Where a landing leg bolts under the hub of a spraying drone, something must keep the hub's two plates apart, so that both resist the leg's bending. That is this part; there are four per aircraft, 1,200 a year.

The plates' facing sides are 54 mm apart. The lower one has a ring groove 0.5 mm deep, from 42.35 to 45.55 mm in diameter, centred on the leg's position. The upper one is plain. Four M4 screws on a 26 mm square about the same centre run from above the upper plate, through this space, into the leg's socket below. Each may pull 3 kN when tightened, and a hard landing adds 37 N m of bending. A bracket nearby limits the part to 51 mm in diameter. The hub is closed, but damp.

One tube round all four screws does the work of four separate spacers, and spreads the leg's bending over a wide ring. The screws' outer edges lie on a 40.8 mm circle. Tube of 44.45 mm with a 0.9 mm wall has a bore of 42.65 mm, which clears them by 0.9 mm all round and drops over the groove's inner edge.

The wall's section is π × 43.55 × 0.9 = 123 mm². Four screws at 3 kN press it with 97 MPa and the landing's bending adds 28 MPa, still well under the yield of 6061-T6, so the thin wall is enough.

The length is 54.5 mm: the gap plus the groove's depth. It has no holes or threads, so it is sawn from stock tube and tumbled to take off the burrs. Both ends must be square, since they set how parallel the plates are.

The model, in FreeCAD:

```python
"""Leg column."""

import FreeCAD as App
import Part
from FreeCAD import Vector

CLAMP_H = 27
COLUMN_D, COLUMN_WALL = 44.45, 0.9  # over each leg, so that both plates take its moment
GROOVE_DEPTH = 0.5

outside = COLUMN_D
bore = COLUMN_D - 2 * COLUMN_WALL
z0 = -CLAMP_H - GROOVE_DEPTH
z1 = CLAMP_H

column = Part.makeCylinder(outside / 2, z1 - z0, Vector(0, 0, z0))
result = column.cut(Part.makeCylinder(bore / 2, z1 - z0, Vector(0, 0, z0)))

Part.show(result)
```
